We need a small platform for a hexacopter's flight controller, raised above the hub so that cables can run beneath it. It rests on four standoffs with M3 threads on a 45 mm square about the hub axis, and the controller, up to 55 mm square, has M3 holes on either that same square or one of 30.5 mm; its leads come up near the axis. The cover around it leaves room for a piece 90 mm square, the load is a few hundred grams at 3 g, carbon and glass sheet may not be cut, and 50 a year are wanted.

The load is some ten newtons over a 45 mm span, so 1.5 mm of phenolic laminate is enough. It also insulates, which suits a plate under a circuit board, and a router makes it in one pass from sheet.

I make it 64 mm square with 6 mm corners. That carries the 55 mm controller with a margin and leaves 9.5 mm from the standoff screws' centres to the edge.

Eight 3.2 mm holes give both squares. A controller with the 45 mm pattern shares the standoffs' screws; one with the 30.5 mm pattern has its own holes further in. Either goes on spacers, about 6 mm high and with screws as much longer: laid flat, it would shut the middle hole on its own leads, and a wide one on the inner holes would sit on the standoff screws' heads. A 20 mm hole in the middle brings the leads up by the shortest way, and four slots of 22 x 4 mm lie around it, one toward each side.

The model, in CadQuery:

```python
"""Deck."""

import cadquery as cq

M3_HOLE = 3.2
THIN_T = 1.5
DECK_PITCH, BOARD_PITCH = 45, 30.5
DECK_W, DECK_CORNER, DECK_EYE_D, DECK_SLOT, DECK_SLOT_AT = 64, 6, 20, (22, 4), 26
CORNERS = [(1, 1), (-1, 1), (-1, -1), (1, -1)]


def mirrored(x, y):
    return [(sx * x, sy * y) for sx, sy in CORNERS]


result = (
    cq.Workplane("XY")
    .box(DECK_W, DECK_W, THIN_T, centered=(True, True, False))
    .edges("|Z")
    .fillet(DECK_CORNER)
    .faces(">Z")
    .workplane()
    .hole(DECK_EYE_D)
    .faces(">Z")
    .workplane()
    .polarArray(DECK_SLOT_AT, 0, 360, 4)
    .slot2D(*DECK_SLOT, angle=90)
    .cutThruAll()
    .faces(">Z")
    .workplane()
    .pushPoints(mirrored(DECK_PITCH / 2, DECK_PITCH / 2) + mirrored(BOARD_PITCH / 2, BOARD_PITCH / 2))
    .hole(M3_HOLE)
)
```
